In a robot's shoulder, one joint's output must carry the rest of the arm, which hangs beside the joint. This plate makes the connection. Datum: the joint's axis, on its output face; distances go down the arm.

- Output: a 20 mm pilot, 2 mm high, and six M5 threads on a 34 mm circle.
- Next bracket: a face in the same plane, from 70 mm down, with M5 threads at ±20 mm across, 76 and 121 down, and 5 mm dowels at ±20, 98 down.
- A 4.5 mm lead comes out of the joint's centre and must get back through the plate, to a plug 66 mm down.
- Room: under a curved cover, 17 mm thick in the middle but only 14.4 at 26 mm out from it, and no lower than 132.

10 kg hangs 707 mm from the axis, in any direction; the arm adds about 26 N m there. The joint peaks at 120 N m. Weight counts against payload. 300 a year.

With the arm held forward, the load bends this plate the weak way, over its thickness. That decides both alloy and thickness: 7075-T6, 14 mm, milled from plate on both sides and anodised.

In outline it is 52 mm wide with a round head, and ends 130 mm below the axis. All screw heads are sunk, since a cover runs close in front. It clears the plate's long edges by only 0.4 mm, so at this width the plate can't be thicker.

The lead lies in a groove 6.5 mm wide and 5 deep, and goes in through a slot 9 mm wide that leaves room for its bend. The weakest section is the lower row of output screws, 15 mm below the axis. The load gives 98 × 0.692 = 68 N m there and the arm some 25 more. Screw holes, sunk heads and groove leave about 980 mm³, so the stress is about 95 MPa, far below this alloy's yield.

In the plate's own plane the two dowels, 40 mm apart, take the moment: at most 120 / 0.04 = 3 kN each.

The part in FreeCAD (millimetres):

```python
"""Upper arm plate. The joint's axis is z, and its output face z = 0; y points up the arm, so places down the arm are negative."""

import FreeCAD as App
import Part
from FreeCAD import Vector
import math

ARM3_T = 151
METRIC = {5: (0.8, 5.5, 9.5, 8.5, 4)}
SINK = 0.2  # a sunk head lies this far under the face
FIT = 0.05
DOWEL_FREE = 0.02
LEAD_IN = 0.5  # the chamfer at the mouth of a pilot's or a bearing's bore
ARM_DOWEL = (5, 16)
MEDIUM = dict(coils=22, wall=2, back=2, brake=(45, 8, 38))
COIL_GAP = 0.5
BRAKE_PILOT = 1.5
RING_H = 3
READ_GAP = 1.5
BOARD_T = 1.6
G20 = dict(motor=MEDIUM, length=31, nose=7, out_pcd=34, out_bolts=6, out_m=5, pilot=20)
UPPER_SEAM = 133
UPPER_PLATE = (26, 14)


def circle_of(d, count, start=0):
    angles = [math.radians(start + 360 * k / count) for k in range(count)]
    return [(d / 2 * math.cos(a), d / 2 * math.sin(a)) for a in angles]


def rod(d, z0, z1, at=((0, 0),)):
    """A cylinder from z0 to z1 at each of the places."""
    return [Part.makeCylinder(d / 2, z1 - z0, Vector(x, y, z0)) for x, y in at]


def prism(edges, h0, h1):
    face = Part.Face(Part.Wire(edges))
    face.translate(Vector(0, 0, h0))
    return face.extrude(Vector(0, 0, h1 - h0))


def strap(y0, y1, r):
    """Two circles on the y axis, the lower one first, and the tangents between them."""
    return [
        Part.Arc(Vector(r, y1, 0), Vector(0, y1 + r, 0), Vector(-r, y1, 0)).toShape(),
        Part.LineSegment(Vector(-r, y1, 0), Vector(-r, y0, 0)).toShape(),
        Part.Arc(Vector(-r, y0, 0), Vector(0, y0 - r, 0), Vector(r, y0, 0)).toShape(),
        Part.LineSegment(Vector(r, y0, 0), Vector(r, y1, 0)).toShape(),
    ]


def keyhole(r, reach):
    """A circle about the origin, with tangents to a foot of the same half width at y = reach."""
    points = [Vector(-r, 0, 0), Vector(-r, reach, 0), Vector(r, reach, 0), Vector(r, 0, 0)]
    arc = Part.Arc(points[-1], Vector(0, r, 0), points[0]).toShape()
    return [arc] + Part.makePolygon(points).Edges


def bolt_holes(at, m, thickness, sunk=False):
    """Clearance holes from z = 0 to the head's side; counterbored if sunk."""
    holes = rod(METRIC[m][1], 0, thickness, at)
    if sunk:
        holes += rod(METRIC[m][2], thickness - m - SINK, thickness, at)
    return holes


def levels(motor):
    """Heights in the motor section, from its face on the gear."""
    rear = -motor["wall"] - motor["coils"] - 2 * COIL_GAP - BRAKE_PILOT
    brake = rear - motor["back"]
    rings = brake - motor["brake"][1]
    board = rings - RING_H - READ_GAP
    return dict(rear=rear, brake=brake, rings=rings, board=board, cap=board - BOARD_T)


def lead_in(d):
    """Chamfers the mouth of a bore that goes in along z."""
    return Part.makeCone(d / 2 + LEAD_IN, d / 2, LEAD_IN)


def output_holes(gear, thickness, sunk=False):
    """The pilot hole, which is the cable's way too, and the bolt circle on a module's output."""
    holes = rod(gear["pilot"] + FIT, 0, thickness)
    holes.append(lead_in(gear["pilot"] + FIT))
    return holes + bolt_holes(circle_of(gear["out_pcd"], gear["out_bolts"]), gear["out_m"], thickness, sunk)


UPPER_BOLTS, UPPER_DOWELS = [[(x, z) for x in (-20, 20) for z in heights] for heights in ((-76, -121), (-98,))]
PLUG_H = 4
LEAD_D = 4.5
LEAD_SLOT = (9, 7)


def plug_level(gear):
    """From a module's output face to the cable on its board."""
    return gear["nose"] + gear["length"] - levels(gear["motor"])["cap"] + PLUG_H


def arm_plate(size, end, bolts, pins, lead, way_in):
    """On a size 20 output, bolted and pinned to the next bracket. The lead lies in a groove, and goes in to the next board through a slot that leaves room for its bend."""
    half, t = size
    body = prism(keyhole(half, end), 0, t)
    cuts = [
        prism(strap(way_in, 0, LEAD_D / 2 + 1), t - lead - 0.5, t),
        prism(strap(way_in, way_in + LEAD_SLOT[1], LEAD_SLOT[0] / 2), 0, t),
    ]
    cuts += output_holes(G20, t, sunk=True)
    cuts += bolt_holes(bolts, 5, t, sunk=True)
    cuts += rod(ARM_DOWEL[0] + DOWEL_FREE, 0, t, pins)
    for tool in cuts:
        body = body.cut(tool)
    return body.removeSplitter()


result = arm_plate(UPPER_PLATE, 3 - UPPER_SEAM, UPPER_BOLTS, UPPER_DOWELS, LEAD_D, plug_level(G20) - ARM3_T)
Part.show(result)
```
